- This piece closes a toy's gearbox from the left and holds the free ends of its shafts.
- Datum: hind axle and mid-plane; x rearward, y up, z left. The right half ends at z = 0.
- The right half has three spigots, 4.6 mm wide and 1.2 mm high with screw pilots, at (-57, 11.5), (-25, 18) and (0.6, 36.6). Its motor pocket, 18.3 × 23.9 mm round (-30.9, 36.2), reaches z = 4.5.
- Gear pins, 2 mm, end at z = 14.4: (-19.8, 38.1), (-11.8, 30.2), (-9.9, 19.1). Their 18.2 mm wheels reach z = 12, 8.5 and 5.
- Crank journal, 7.4 mm: (-13, 7.5). Axles, 4 mm: (0, 0) and (-67, 11).
- The crank turns from z = 15.8 outward.
- Chassis pegs, 2.4 mm: (-48, 11.5) and (0, 27.5).
- Load: up to 188 N on the journal.
- It goes on after the gears, over all the shafts at once; the crankshaft is a 4 mm hexagon there. The left crank, which carries the journal, is then pressed onto it from outside. Greased inside.
- Quantity: 100,000 a year.

Three pins, two axles and a crankshaft must find their holes together, so lead-ins matter as much as fits. The pin and axle holes have countersunk mouths.

It is an ABS moulding with 1.5 mm walls and an outer face at 15.5 mm, 0.3 mm from the crank. The pin holes are blind and stop 1 mm short of the outside, so the pins can't work out and grease stays in. Their 4 mm bosses reach down to 0.15 mm above each wheel. Each stands 0.3 mm off its pin's axis, away from the neighbouring gear that it passes.

Sockets of 4.7 mm take the spigots. The screw heads sink into wells and seat 3 mm from the joint, so 10 mm screws reach well into the other half and nothing stands out toward the levers. The wall is cut away round the motor pocket.

The journal runs in a 7.5 mm bore, 2.2 mm long, at 188 / (7.4 × 2.2) = 12 MPa under the worst load.

The part in CadQuery (millimetres):

```python
"""Left gearbox."""

import math
import cadquery as cq

SHOULDER = (-67, 11)
THIN = 1.5
DRAFT = 1
PLAY = 0.1
GAP = 0.3
LEAD_IN = 0.4
CLEAR_D, WELL_D = 2.5, 5
TUBE_D, SPIGOT_H, SEAT_H = 7.6, 1.2, 3  # the tube round a screw's well, the boss that enters it, where the head bears
SPIGOT_D = 4.6
FAR = 70  # beyond any wall
MODULE = 0.5
LAST_MODULE = 0.6
PINION_TEETH = 10
WHEEL_TEETH = 35
OUTPUT_TEETH = 30
STAGES = [(LAST_MODULE, OUTPUT_TEETH), *3 * [(MODULE, WHEEL_TEETH)]]  # from the crank back to the motor
HIP_ARM = 15
CRANK_BEARING, TRAIN_BEARINGS = 150, (75, 100, 135, 190)  # from the hip to the crank, and on from shaft to shaft


def polar(length, bearing):
    angle = math.radians(bearing)
    return cq.Vector(length * math.cos(angle), length * math.sin(angle), 0)


CRANK = polar(HIP_ARM, CRANK_BEARING)
SHAFTS = [CRANK]
for bearing, (module, teeth) in zip(TRAIN_BEARINGS, STAGES):
    SHAFTS.append(SHAFTS[-1] + polar(module * (PINION_TEETH + teeth) / 2, bearing))
GEAR_SHAFTS, MOTOR = SHAFTS[3:0:-1], SHAFTS[4]
WHEEL_T = 3
WHEEL_GAP = 0.5
WHEEL_TOPS = [12 - k * (WHEEL_T + WHEEL_GAP) for k in range(3)]
PIN_D = 2
PIN_TOP = 14.4
PIN_BOSS_D = 4
MOTOR_FACE = 3
MOTOR_D = 20.1
MOTOR_FLATS = 15.1
AXLE_D = 4
BOX_HALF = 15.5
BOX_OUTLINE = [(5, -4.4), (5, 40), (-9, 49.2), (-41.1, 49.2), (-41.1, 22), (-46, 17), (-72.5, 17), (-72.5, 6), (-40, 6), (-35, 9.5), (-24.7, 9.5), (-24.7, -1.7), (-22, -4.4)]
BOX_SCREWS, BOX_PEGS, BOX_PEG_D = [(-57, 11.5), (-25, 18), (0.6, 36.6)], [(-48, 11.5), (0, 27.5)], 2.4
JOURNAL_D = 7.4
JOURNAL_IN = 13


def widened(outline, by):
    """A closed counterclockwise outline moved outward all round."""
    points, moved = [cq.Vector(*p) for p in outline], []
    for a, p, b in zip(points[-1:] + points, points, points[1:] + points[:1]):
        way = ((b - p).normalized() + (p - a).normalized()) * 0.5
        moved.append(p + way.cross(cq.Vector(0, 0, 1)) * (by / way.Length ** 2))
    return moved


def loss(height, draft=DRAFT):
    return abs(height) * math.tan(math.radians(draft))


def post(at, root, tip, d, draft=DRAFT / 2):
    """A boss or a cored hole along Z that has the diameter d at its tip."""
    at = cq.Vector(at)
    cone = cq.Solid.makeCone(d / 2 + loss(tip - root, draft), d / 2, abs(tip - root), cq.Vector(at.x, at.y, root), cq.Vector(0, 0, tip - root))
    return cq.Workplane(obj=cone)


def countersink(at, mouth, way, d, size=LEAD_IN):
    """The lead-in of a hole that runs that way from its mouth."""
    return post(at, mouth, mouth + way * size, d, 45)


def motor_tower(grow=0):
    """The right half's tower round the motor, as it stands in the left half."""
    profile = (
        cq.Sketch()
        .rect(MOTOR_FLATS + 3.2 + 2 * grow, MOTOR_D + 3.8 + 2 * grow)
        .vertices()
        .fillet(1 + grow)
    )
    root, tip = THIN - BOX_HALF, MOTOR_FACE + THIN + grow
    return cq.Workplane("XY", origin=(MOTOR.x, MOTOR.y, root)).placeSketch(profile).extrude(tip - root, taper=DRAFT / 2)


def gearbox_tub(depth=0):
    corners = widened(BOX_OUTLINE, -depth)
    profile = cq.Sketch().polygon(corners + corners[:1]).vertices().fillet(2.2 - depth / 2)
    return cq.Workplane("XY").placeSketch(profile).extrude(BOX_HALF - depth, taper=DRAFT / 2)


floor, tube = BOX_HALF - THIN, TUBE_D - 0.6

half = gearbox_tub().cut(gearbox_tub(THIN))
for at, d in (((0, 0), 7.8), (SHOULDER, 9.4)):
    half = half.union(post(at, floor, floor - THIN, d))
half = half.union(post(CRANK, floor, JOURNAL_IN + GAP, JOURNAL_D + 3))
for at in BOX_SCREWS:
    half = half.union(post(at, floor, 0, tube))

# Each boss stands a little away from the wheel that it passes.
for at, last, top in zip(GEAR_SHAFTS, [MOTOR, *GEAR_SHAFTS], WHEEL_TOPS):
    half = half.union(post(at + (at - last).normalized() * GAP, floor, top + 0.15, PIN_BOSS_D))

web = (
    cq.Workplane(cq.Plane((*BOX_SCREWS[0], floor), (1, 0, 0), (0, 0, -1)))
    .rect(tube + 0.4, 9.4)
    .extrude(floor, taper=DRAFT / 2)
)
half = half.union(web).cut(motor_tower(1.5 * PLAY))

for at, top in zip(GEAR_SHAFTS, WHEEL_TOPS):
    half = half.cut(post(at, 0, PIN_TOP + PLAY, PIN_D + 0.02))
    half = half.cut(countersink(at, top + 0.15, 1, PIN_D + 0.02))
for at in ((0, 0), SHOULDER):
    half = half.cut(countersink(at, floor - THIN, 1, AXLE_D + PLAY))

half = (
    half.faces(">Z")
    .workplane(origin=(0, 0, 0))
    .pushPoints(BOX_SCREWS)
    .hole(CLEAR_D)
    .pushPoints([(0, 0), SHOULDER])
    .hole(AXLE_D + PLAY)
    .pushPoints([(CRANK.x, CRANK.y)])
    .hole(JOURNAL_D + PLAY)
    .pushPoints(BOX_PEGS)
    .cskHole(BOX_PEG_D + 2 * PLAY, BOX_PEG_D + 2 * PLAY + 2 * LEAD_IN, 90, THIN + 1)
)

# The screws' wells, and the sockets in the parting face that take the spigots
sockets = cq.Workplane("XY").pushPoints(BOX_SCREWS).circle((SPIGOT_D + PLAY) / 2).extrude(SPIGOT_H + PLAY)
half = half.cut(sockets)
for at in BOX_SCREWS:
    half = half.cut(post(at, FAR, SEAT_H, WELL_D - 0.2))
    half = half.cut(countersink(at, 0, 1, SPIGOT_D + PLAY))

result = half
```
